Here is a small one: the bracket inside an insulated oven plug that ties the hot inner shell to the cool outer cover.

The two sheets are parallel, with 41.4 mm between their inner faces. The datum is a 4.2 mm tapping screw that comes through the hot shell and bites in the bracket. The other end is welded to the cover. The wool is cut away round the bracket from 10 mm on one side of the screw to 27 mm on the other, and 22 mm wide.

The shell is at up to 260 °C and the cover at about 60 °C, so as little heat as possible should cross. The worst-loaded bracket takes 170 N parallel to the sheets, across the length of the cut-out.

Eight go in each oven: 12,000 a year.

A thin Z-shaped strip gives a flat seat at both ends and very little metal in between. It is 304 stainless, 1.2 mm, which conducts poorly for a metal.

- **Height:** 41.4 mm over both feet, so it just fills the space between shell and cover.
- **Width:** 20 mm, with the upright edge-on to the load. The bending stress is at most 170 × 40.2 / 80 = 85 MPa. The twist from the screw's offset is to be tested.
- **Heat:** 16 W/mK × 24 mm² × 200 K over 40 mm is about 2 W each.
- **Feet:** the screw's foot is 20 mm long with a 3.2 mm pilot hole. The other points away from it, so the weld is clear of the screw. Over all, the piece runs from 9 mm on one side of the screw to 26 mm on the other.

At 12,000 a year a progressive die pays: it pierces, forms and cuts off the piece from strip.

The part in FreeCAD (millimetres):

```python
"""Plug cleat."""

import FreeCAD as App
import Part
from FreeCAD import Vector

T = 1.2
PILOT = 3.2
PLAY = 0.4
PLENUM_W = 440
PLUG_X = 264
PLUG_IN = (PLENUM_W + PLAY) / 2
CLEAT_W = 20

height = PLUG_X - 3 * T - PLUG_IN


def near(shape, x, z):
    point = Vector(x, 0, z)
    return min(shape.Edges, key=lambda e: e.CenterOfMass.distanceToPoint(point))


profile = [
    (-9, 0), (11, 0), (11, height), (26, height),
    (26, height + T), (11 - T, height + T), (11 - T, T), (-9, T),
]
points = [Vector(x, -CLEAT_W / 2, z) for x, z in profile]
wire = Part.makePolygon(points + points[:1])
cleat = Part.Face(wire).extrude(Vector(0, CLEAT_W, 0))

# Inside, then outside of the bends
cleat = cleat.makeFillet(T, [near(cleat, 11 - T, T), near(cleat, 11, height)])
cleat = cleat.makeFillet(
    2 * T, [near(cleat, 11, 0), near(cleat, 11 - T, height + T)]
)
cleat = cleat.cut(Part.makeCylinder(PILOT / 2, T))

result = cleat
Part.show(result)
```
